We need an open-fronted box for the controller board, worn at the small of the back in sweat and light rain. A separate lid closes it; slots near its top, under a hood that opens downward, let the warm air out. Take the board's centre as datum, x across and y up.

The board is 144 × 66 × 1.6 mm, on four M3 screws at 134 × 56. It needs 25 mm above it for plugs, and runs warm. The box bolts to a frame tube by four M4 screws at x = ±50, y = 0 and −16, driven from inside before the board goes in. A resistor begins at x = 123.

One 7 mm cable enters at the −x end, and two of 7 mm and two of 3.8 mm at the +x end. Their snap-in bushes need holes of 12.7 mm with 11.4 mm flats, in walls up to 2.4 mm, and 8 mm with 7.3 mm flats, in walls up to 1.6 mm. On top go a 19 × 12.7 mm snap-in switch and a 7 mm button; underneath, an 8 mm charging socket. Two boxes a year.

Two boxes a year with openings in five walls suit filament printing. PETG takes the damp, and the box prints on its floor, open side up.

It measures 224 × 80 × 40 mm with 2 mm walls, and ends 11 mm short of the resistor. Posts hold the board 7 mm above the floor, which leaves room for the heads of the four mounting screws beneath it. Above the board, 29 mm remain for plugs and the switch. Board posts and the four corner posts for the lid are holed for melted-in M3 inserts, because threads cut in PETG would wear.

The flats in the cable holes keep the bushes from turning. Round the two small ones the wall is thinned to 1.6 mm, the most that those bushes can snap behind. Nine slots, 3 × 20 mm, let air in through the bottom wall, where rain does not fall on them.

CAD program (build123d, mm):

```python
"""Controller box. The origin lies behind the board's centre, on the outer face of the floor; z runs toward the open front."""

from build123d import *

CROSS_Z = -22
THIN_CABLE_D = 3.8
CASE_W, CASE_H, CASE_D, CASE_WALL, CASE_Z = 224, 80, 40, 2, -14
CASE_POSTS = (213, 69)
CASE_SCREWS = (100, 16)
VENT_W = 3
VENT_PITCH = 10
BOARD_LIFT = 9
BOARD_HOLES = (134, 56)
GLAND_RISE, GLAND_PITCH, STOP_GLAND_RISE, DRIVE_GLAND_RISE, BRAKE_GLAND = 17, 30, 32, 22, (-24, 9)
POWER_BUSH, STOP_BUSH = (12.7, 11.4, 2.4, 15.7, 6.6, 16.5, 7.2), (8, 7.3, 1.6, 11, 4.8, 12, THIN_CABLE_D)  # hole, flats, panel, head, its height, length, cord
SWITCH_X, START_X, CHARGE_X, SWITCH_RISE = -18, -58, 37, 30
INSERTS = {3: 4, 4: 6, 5: 8, 6: 8}  # thread: length; the hole is 1 mm over the thread
CUT = Mode.SUBTRACT
X, Y, Z = Vector(1, 0, 0), Vector(0, 1, 0), Vector(0, 0, 1)


def grid_of(w, h):
    return [(i * w / 2, j * h / 2) for i in (-1, 1) for j in (-1, 1)]


def outline(points, plane=Plane.XY):
    """A closed sketch; a point's third value rounds that corner."""
    with BuildSketch(plane) as sketch:
        with BuildLine():
            Polyline([p[:2] for p in points], close=True)
        make_face()
        for p in points:
            if len(p) > 2:
                fillet(sketch.vertices().sort_by_distance((*p[:2], 0))[0], p[2])
    return sketch.sketch


def prism(points, plane, start, end, mode=Mode.ADD):
    extrude(outline(points, plane.offset(start)), end - start, dir=plane.z_dir, mode=mode)


def block(xs, ys, zs, mode=Mode.ADD, radius=0):
    corners = [(xs[0], ys[0]), (xs[1], ys[0]), (xs[1], ys[1]), (xs[0], ys[1])]
    prism([(*c, radius) if radius else c for c in corners], Plane.XY, min(zs), max(zs), mode)


def boss(at, way, d, length, mode=Mode.ADD):
    add(Solid.make_cylinder(d / 2, length, Plane(at, z_dir=way)), mode=mode)


def hole(at, way, d, depth):
    boss(at, way, d, depth, CUT)


def insert_hole(at, way, thread, depth=0):
    hole(at, way, thread + 1, depth or INSERTS[thread] + 2)


CASE_NUTS = [(x, CROSS_Z + z) for x, z in grid_of(*CASE_SCREWS)]
CASE_HOLES = [(-x, z - CASE_Z) for x, z in CASE_NUTS]
CASE_VENTS = [VENT_PITCH * k for k in range(-6, 3)]
GLANDS = [(-1, -GLAND_PITCH / 2, DRIVE_GLAND_RISE, POWER_BUSH), (1, GLAND_PITCH / 2, GLAND_RISE, POWER_BUSH), (1, -GLAND_PITCH / 2, DRIVE_GLAND_RISE, POWER_BUSH),
          (1, GLAND_PITCH / 2, STOP_GLAND_RISE, STOP_BUSH), (1, *BRAKE_GLAND, STOP_BUSH)]
GLAND_PLANES = [Plane((end * CASE_W / 2, y, z), x_dir=Z, z_dir=end * X) for end, y, z, _ in GLANDS]

w, h, wall = CASE_W / 2, CASE_H / 2, CASE_WALL
with BuildPart() as box:
    block((-w, w), (-h, h), (0, CASE_D), radius=6)
    block((wall - w, w - wall), (wall - h, h - wall), (wall, CASE_D), CUT, radius=6 - wall)
    for x, y in grid_of(*CASE_POSTS):
        boss((x, y, 1), Z, 9, CASE_D - 1)
        insert_hole((x, y, CASE_D), -Z, 3, 7)
    for x, y in grid_of(*BOARD_HOLES):
        boss((x, y, 1), Z, 8, BOARD_LIFT - 1)
        insert_hole((x, y, BOARD_LIFT), -Z, 3)
    for x, y in CASE_HOLES:
        hole((x, y, 0), Z, 4.5, wall)
    for plane, (*_, (d, flats, panel, *_)) in zip(GLAND_PLANES, GLANDS):
        with BuildSketch(plane):
            Circle(d / 2)
            Rectangle(d, flats, mode=Mode.INTERSECT)
        extrude(amount=-wall, mode=CUT)
        if panel < wall:  # the wall is thinned to what the bush takes
            hole(plane.offset(-panel).origin, -plane.z_dir, d + 3, wall)
    block((SWITCH_X - 9.6, SWITCH_X + 9.6), (h - wall, h), (SWITCH_RISE - 6.5, SWITCH_RISE + 6.5), CUT)
    hole((START_X, h, SWITCH_RISE), -Y, 7.2, wall)
    hole((CHARGE_X, -h, SWITCH_RISE), Y, 8.2, wall)
    for x in CASE_VENTS:  # underneath
        block((x - VENT_W / 2, x + VENT_W / 2), (-h, wall - h), (14, 34), CUT)

result = box.part
```
